Inside a servo motor's rear cap, this part holds an infrared emitter under a spinning glass disc and a circuit board above it. From the rear shield's back face and the shaft's axis: the disc, 28 mm across, lies at 10 to 11 on a 14 mm hub; the board, 44 across and 1.6 thick, carries a mask that reaches 2.3 below it and should stay 0.5 off the disc. Three M3 screws on a 36 mm circle at 0°, 120° and 240° pass through to the shield, and its two 3 mm dowels stand on a 37 mm circle at 150° and 330°. At 60° are the emitter, 4.7 across at radius 12 and up to 5.3 high, and a 2 × 4 mm pin header at radius 19.1. The shield's rim is 47 across inside, up to 4.2 high. It gets warm there; 5,000 a year.

Disc and mask need the board at 13.8 mm: 11 + 0.5 + 2.3. That height must hold in the heat, so the body is moulded in PPS-GF40, which creeps little.

It is a cup with a 2 mm floor and a wall of about 2 mm. The board rests on the wall's ledge and on three posts round the screws, so tightening them cannot bend it. The posts stay 0.8 mm clear of the disc. A 1.2 mm rim surrounds the board's edge.

The cup is widest at the board's seat, 46.8 mm, and is parted there. Draft narrows it to about 46.5 mm at the foot, which enters the shield's rim. The dowels pass the floor through 3.2 mm holes and go on to locate the board directly.

A collar 2.8 mm high centres the emitter and is open outward for its leads. A pocket 0.8 mm deep places the pin header.

The part in build123d (millimetres):

```python
"""Encoder body."""

from math import cos, hypot, radians, sin, tan
from build123d import *

CLEARANCE = {2.5: 2.9, 3: 3.4, 4: 4.5, 5: 5.5, 6: 6.6}
LEAD_IN = 0.5
ENCODER_PCD = 36
ENCODER_SCREW = 3
POST_D = 6.6
BODY_D, BODY_BASE, BODY_HOLE_D, BODY_BORE, BOARD_SEAT, BOARD_RIM = 46.8, 2, 16, 42.6, 13.8, 1.2  # leaves 0.5 between disc and mask
BODY_DRAFT = 0.7  # the body is widest at the board's seat, where it is parted and gated, clear of the rear shield
GUIDE_PCD = 37
GUIDE_ANGLE = 150
GUIDE_BODY_HOLE = 3.2
BOARD_D = 44
TRACK_R = 12
TRACK_ANGLE = 60
EMITTER_D = 4.7
SOCKET_D = 7.6
SOCKET_H = 2.8
SOCKET_SLOT = 2.4
EMITTER_PAD_R = 19.1
POST_BASE = (2, 4, 1.5)
POST_POCKET = 0.8
UP = (Align.CENTER, Align.CENTER, Align.MIN)


def polar(radius, angle):
    return radius * cos(radians(angle)), radius * sin(radians(angle))


def circle_of(pcd, count, first=0):
    return [polar(pcd / 2, first + 360 * k / count) for k in range(count)]


ENCODER_HOLES = circle_of(ENCODER_PCD, 3)
GUIDE_HOLES = circle_of(GUIDE_PCD, 2, GUIDE_ANGLE)


def chamfered(corners):
    """(diameter, z) points of a turned outline; a third number in a corner is its chamfer."""
    points = []
    for k, (d, z, *chamfer) in enumerate(corners):
        if not chamfer:
            points.append((d, z))
            continue
        for near in (corners[k - 1], corners[(k + 1) % len(corners)]):
            share = chamfer[0] / hypot((near[0] - d) / 2, near[1] - z)
            points.append((d + (near[0] - d) * share, z + (near[1] - z) * share))
    return points


def half_section(outside, bore=None):
    """The section of a turned piece; outside and bore are both listed from front to rear."""
    bore = bore or [(0, outside[0][1]), (0, outside[-1][1])]
    with BuildSketch(Plane.XZ) as section:
        Polygon(*[(d / 2, z) for d, z in chamfered(outside + bore[::-1])], align=None)
    return section.sketch


def cone(d, z0, z1, draft):
    """Two corners of a drafted wall that is d across at z0."""
    return [(d, z0), (d + 2 * abs(z1 - z0) * tan(radians(draft)), z1)]


with BuildPart() as body:
    top, foot = BOARD_SEAT + BOARD_RIM, cone(BODY_D, BOARD_SEAT, 0, -BODY_DRAFT)[1]
    revolve(half_section(
        [(*foot, LEAD_IN), *cone(BODY_D, BOARD_SEAT, top, -BODY_DRAFT)],
        [(BODY_HOLE_D, 0), (BODY_HOLE_D, BODY_BASE), *cone(BODY_BORE, BODY_BASE, BOARD_SEAT, 1), *cone(BOARD_D + 0.3, BOARD_SEAT, top, 3)]), Axis.Z)
    fillet(body.edges().filter_by(GeomType.CIRCLE).filter_by(lambda e: abs(e.radius - BODY_BORE / 2) < 0.01), BODY_BASE / 3)
    with BuildSketch(Plane.XY.offset(BODY_BASE)):
        with PolarLocations(ENCODER_PCD / 2 + 0.6, 3):
            SlotCenterToCenter(1.2, POST_D)
    extrude(amount=BOARD_SEAT - BODY_BASE, taper=1)
    with BuildSketch(Plane.XY.offset(BODY_BASE)):
        with PolarLocations(TRACK_R, 1, TRACK_ANGLE):
            Circle(SOCKET_D / 2)
            Circle(EMITTER_D / 2 + 0.05, mode=Mode.SUBTRACT)
            Rectangle(SOCKET_D, SOCKET_SLOT, align=(Align.MIN, Align.CENTER), mode=Mode.SUBTRACT)
    extrude(amount=SOCKET_H)
    with Locations(*ENCODER_HOLES):
        Cone(CLEARANCE[ENCODER_SCREW] / 2 + 0.15, CLEARANCE[ENCODER_SCREW] / 2, BOARD_SEAT, align=UP, mode=Mode.SUBTRACT)
    with Locations(*GUIDE_HOLES):
        Cone(GUIDE_BODY_HOLE / 2 + 0.2, GUIDE_BODY_HOLE / 2, BODY_BASE, align=UP, mode=Mode.SUBTRACT)
    with BuildSketch(Plane.XY.offset(BODY_BASE)):
        with PolarLocations(EMITTER_PAD_R, 1, TRACK_ANGLE):
            Rectangle(POST_BASE[0] + 0.1, POST_BASE[1] + 0.1)
    extrude(amount=-POST_POCKET, mode=Mode.SUBTRACT)

result = body.part
```
